- Last wheel of a toy's gearbox; it turns the drive shaft.
- Datum: the shaft's axis, z = 0 on its shoulder, z up.
- Shaft: 3 mm below the shoulder; above it 2 mm and knurled from z = 0.5 to 6.8. The gear is pressed on from above.
- Driving pinion: module 0.5, 10 teeth, 20°, profile shift +0.3, its axis 18.5 mm away, teeth from z = 2.5 to 7.3. Ratio 6.4 to 1.
- The pinion carries a disc below its teeth, up to z = 2.5, whose edge passes 3.25 mm from the shaft's axis.
- The bearing above is a boss 5 mm across that ends at z = 7.5. The housing's inner radius is 17.2 mm and its roof is at z = 8.9.
- Below, a hollow journal round the shaft's 3 mm part ends at z = -0.2. It turns apart from the shaft.
- Torque: 14 mN·m rated, 61 mN·m at stall.
- Greased, indoors, quiet enough for a toy.
- Make 200,000 a year.

A ratio of 6.4 to a 10-tooth pinion means 64 teeth. The profile shift is -0.3, which cancels the pinion's and keeps the 18.5 mm centre distance. Moulded acetal runs well in grease and holds the tooth shape.

- The teeth are 3 mm wide. At stall they carry 61 / 16 = 3.8 N, about 3.8 / (3 × 0.5 × 0.3) = 8 MPa at the root.
- They start at z = 3.3, 0.8 mm above the disc. Chamfered lower ends let them slide into mesh as the gear is pressed down.
- The hub is 4.8 mm across at its ends, so it clears the disc's edge by 0.8 mm. It is 7.3 mm long, lands on the shoulder and stops 0.2 mm short of the bearing.
- The bore is 1.98 mm, and the knurl bites into it.
- A 1.4 mm web joins hub and rim and saves material.
- The gate sits on a pip at radius 5.5 mm, clear of the bearing.

CAD program (CadQuery, mm):

```python
"""Shaft gear. Pressed down to the drive shaft's shoulder, which lies at z = 39.5 here: z counts from the floor under the toy."""

import math
import cadquery as cq

FINE_DRAFT = 0.6  # the hub; its bore is straight
PLAY = 0.2  # running clearance in moulded parts
LEAD_IN = 0.3
SHAFT_D = 2
GRIP = 0.02
PRESS_D = SHAFT_D - GRIP
MODULE, SHIFT, BACKLASH, PRESSURE_ANGLE = 0.5, 0.3, 0.1, 20
GAP_ROUND = MODULE / 2  # the gap between two spur teeth ends in a full round, at least this deep
PINION_TEETH = 10
GEAR_TEETH = 64
HUB_D = 4.8
CROWN_T = 1.2
GEAR_W = 3
TOOTH_LEAD = 0.6
PINION_R = MODULE * PINION_TEETH / 2
CROWN_BACK = PINION_R + MODULE * (SHIFT + 1.25)  # from the axis of the motor's pinion, also of 10 teeth, up to the underside of the disc
GATE_PIP_R, GATE_PIP_D = 5.5, 1.6  # carries the shaft gear's gate, clear of the cover's bearing
JOURNAL_Z = 39.3
MOTOR_Z = 37.5
GEAR_Z0, GEAR_Z1 = JOURNAL_Z + PLAY, 46.8  # ends of the shaft gear's hub
SHAFT_GEAR_Z = MOTOR_Z + CROWN_BACK + CROWN_T + 0.8


def lean(height, draft):
    return abs(height) * math.tan(math.radians(draft))


def polar(radius, angle):
    return radius * math.cos(math.radians(angle)), radius * math.sin(math.radians(angle))


def turned(*corners, x=0):
    """A closed outline of (radius, height) corners, revolved about the upright axis at x."""
    return cq.Workplane("XZ", origin=(x, 0, 0)).polyline(corners).close().revolve(360, (0, 0, 0), (0, 1, 0))


def involute(angle):
    return math.tan(angle) - angle


def half_tooth(teeth, shift, radius, backlash=0.0):
    """Half the angle that an involute tooth takes up at that radius, in radians."""
    pitch_r, pressure = MODULE * teeth / 2, math.radians(PRESSURE_ANGLE)
    thickness = MODULE * (math.pi / 2 + 2 * shift * math.tan(pressure)) - backlash
    return thickness / (2 * pitch_r) + involute(pressure) - involute(math.acos(min(pitch_r * math.cos(pressure) / radius, 1)))


def spur_sketch(teeth, shift, z, backlash=0.0, phase=0.0):
    pitch_r = MODULE * teeth / 2
    root, tip = pitch_r + MODULE * (shift - 1.25), pitch_r + MODULE * (shift + 1)
    base = pitch_r * math.cos(math.radians(PRESSURE_ANGLE))
    foot = max(base, root + GAP_ROUND)
    middle = (2 * foot + tip) / 3

    def at(k, side, r):
        return polar(r, phase + k * 360 / teeth + side * math.degrees(half_tooth(teeth, shift, r, backlash)))

    wheel = cq.Workplane("XY", origin=(0, 0, z)).moveTo(*at(0, -1, foot))
    for k in range(teeth):
        wheel = (
            wheel.threePointArc(at(k, -1, middle), at(k, -1, tip))
            .lineTo(*at(k, 1, tip))
            .threePointArc(at(k, 1, middle), at(k, 1, foot))
            .threePointArc(polar(root, phase + (k + 0.5) * 360 / teeth), at(k + 1, -1, foot))
        )
    return wheel.close()


def tooth_lead(teeth, shift, face, way):
    """The cutter that chamfers the ends of spur teeth at the height face, so that they slide into mesh; way points into the gear."""
    tip = MODULE * (teeth / 2 + shift + 1)
    return turned((tip - TOOTH_LEAD, face), (tip + 1, face), (tip + 1, face + way * (TOOTH_LEAD + 1)))


rim_d, web = MODULE * GEAR_TEETH - 4.2, 1.4
middle_z = SHAFT_GEAR_Z + GEAR_W / 2

gear = spur_sketch(GEAR_TEETH, -SHIFT, SHAFT_GEAR_Z, BACKLASH, 180 / GEAR_TEETH).extrude(GEAR_W)
gear = gear.cut(tooth_lead(GEAR_TEETH, -SHIFT, SHAFT_GEAR_Z, 1))

recess = (GEAR_W - web) / 2
for face, way in ((SHAFT_GEAR_Z, 1), (SHAFT_GEAR_Z + GEAR_W, -1)):
    floor = face + way * recess
    gear = gear.cut(turned((0, face), (rim_d / 2 + lean(recess, 10), face), (rim_d / 2, floor), (0, floor)))

hub = turned(
    (0, GEAR_Z0),
    (HUB_D / 2, GEAR_Z0),
    (HUB_D / 2 + lean(middle_z - GEAR_Z0, FINE_DRAFT), middle_z),
    (HUB_D / 2 + lean(GEAR_Z1 - middle_z, FINE_DRAFT), middle_z),
    (HUB_D / 2, GEAR_Z1),
    (0, GEAR_Z1),
)
gate_pip = turned(
    (0, middle_z),
    (GATE_PIP_D / 2 + lean(GEAR_Z1 - middle_z, 5), middle_z),
    (GATE_PIP_D / 2, GEAR_Z1),
    (0, GEAR_Z1),
    x=GATE_PIP_R,
)
# a straight pin hole with a lead-in at both ends
bore = turned(
    (0, GEAR_Z0),
    (PRESS_D / 2 + LEAD_IN, GEAR_Z0),
    (PRESS_D / 2, GEAR_Z0 + LEAD_IN),
    (PRESS_D / 2, GEAR_Z1 - LEAD_IN),
    (PRESS_D / 2 + LEAD_IN, GEAR_Z1),
    (0, GEAR_Z1),
)

result = gear.union(hub).union(gate_pip).cut(bore)
```
